- Seals a suction cup against sawn or polished stone and grips the slab when it stands upright.
- Bonded to an aluminium disc of 140 mm diameter. Datum: the disc's back.
- Disc: front face at 14 mm; a 56 mm boss in the middle rises to 18 mm and must not touch the slab; a rim groove runs from 6 to 9 mm, 2 mm deep.
- Air leaves through a G1/4 port in the disc, 45 mm off the axis.
- At -0.7 bar the cup must hold 1.3 kN.
- Upright, each cup carries by friction 245 N on dry stone (a slab of 250 kg on ten cups), or 167 N on wet stone, where the limit is 170 kg.
- At twice the rated load the slab may draw off by about 3 mm, or by 11 mm with the cups spread widest, and the seal should still hold.
- Oil mist from the exhaust of the compressed-air ejectors can settle on it. 600 needed a year.

Sealing and gripping want different shapes, so the cup has a soft lip outside and firm ribs inside.

The lip is 160 mm across and seals on 156 mm: 19,100 mm² x 0.07 N/mm² = 1.34 kN. It thins from 5 to 2 mm and stands 11 mm proud of the ribs, so it follows a slab that draws off by 3 mm with ease. At 11 mm it has nothing in reserve, which a proof load must test.

Three rings of ribs, 4 mm wide and 3 mm high, carry the slab at 20 mm, 2 mm clear of the boss. Their small area presses hard on the stone, and eight radial channels let water out from between them. The port opens between two rings, where no rib can block it. Upright on dry stone, at a friction of 0.5, the cup grips with 0.5 x 1,340 = 670 N, 2.7 times its 245 N. On wet stone, at 0.25, it grips with 335 N: twice the 167 N allowed there, but only 1.4 times 245 N, so the lower limit must be kept.

Nitrile withstands the oil, and 45 Shore A is soft enough for rough stone. The rubber is compression-moulded and vulcanised straight onto the primed disc, and flows into its rim groove. The mould parts at the edge of the lip.

The part in CadQuery (millimetres):

```python
"""Cup rubber. Nitrile of 45 Shore A, vulcanised onto the disc: a soft lip and three rings of narrow ribs, between which water drains."""

import cadquery as cq

CUP_D, DISC_D = 160, 140
CUP_H, DISC_T, PAD_H, WEB, DISC_BOSS, DISC_KEY = 31, 14, 20, 3, (56, 18), (6, 3, 2)  # the key groove: height, width, depth
PAD_RINGS, PAD_W, DRAINS, DRAIN_W = (67, 59, 35), 4, 8, 4
PORT_R = 45


def revolved(points):
    """A half section (r, z) revolved about z."""
    return cq.Workplane("XZ").polyline(points).close().revolve(360, (0, 0, 0), (0, 1, 0))


KEY_LOW, KEY_HIGH, KEY_R = DISC_KEY[0], DISC_KEY[0] + DISC_KEY[1], DISC_D / 2 - DISC_KEY[2]
DISC_FACE = [(DISC_D / 2, KEY_LOW), (KEY_R, KEY_LOW), (KEY_R, KEY_HIGH), (DISC_D / 2, KEY_HIGH), (DISC_D / 2, DISC_T - 1), (DISC_D / 2 - 1, DISC_T),
             (DISC_BOSS[0] / 2, DISC_T), (DISC_BOSS[0] / 2, DISC_T + WEB)]  # where the rubber is bonded
CUP_OUTSIDE = [(DISC_D / 2, 2), (DISC_D / 2 + 5, 2), (CUP_D / 2 - 3, DISC_T + WEB), (CUP_D / 2, CUP_H - 1), (CUP_D / 2, CUP_H)]

floor = DISC_T + WEB
cup = revolved(CUP_OUTSIDE + [(CUP_D / 2 - 2, CUP_H), (DISC_D / 2 + 2, floor)] + DISC_FACE[::-1])

drain = cq.Workplane("XY", origin=(0, 0, floor)).rect(DISC_D, DRAIN_W).extrude(PAD_H - floor)
for r in PAD_RINGS:
    ring = cq.Workplane("XY", origin=(0, 0, floor)).circle(r).circle(r - PAD_W).extrude(PAD_H - floor)
    for i in range(DRAINS // 2):
        ring = ring.cut(drain.rotate((0, 0, 0), (0, 0, 1), i * 360 / DRAINS))
    cup = cup.union(ring)

port = cq.Workplane("XY", origin=(PORT_R, 0, DISC_T)).circle(17 / 2).extrude(WEB)

result = cup.cut(port)
```
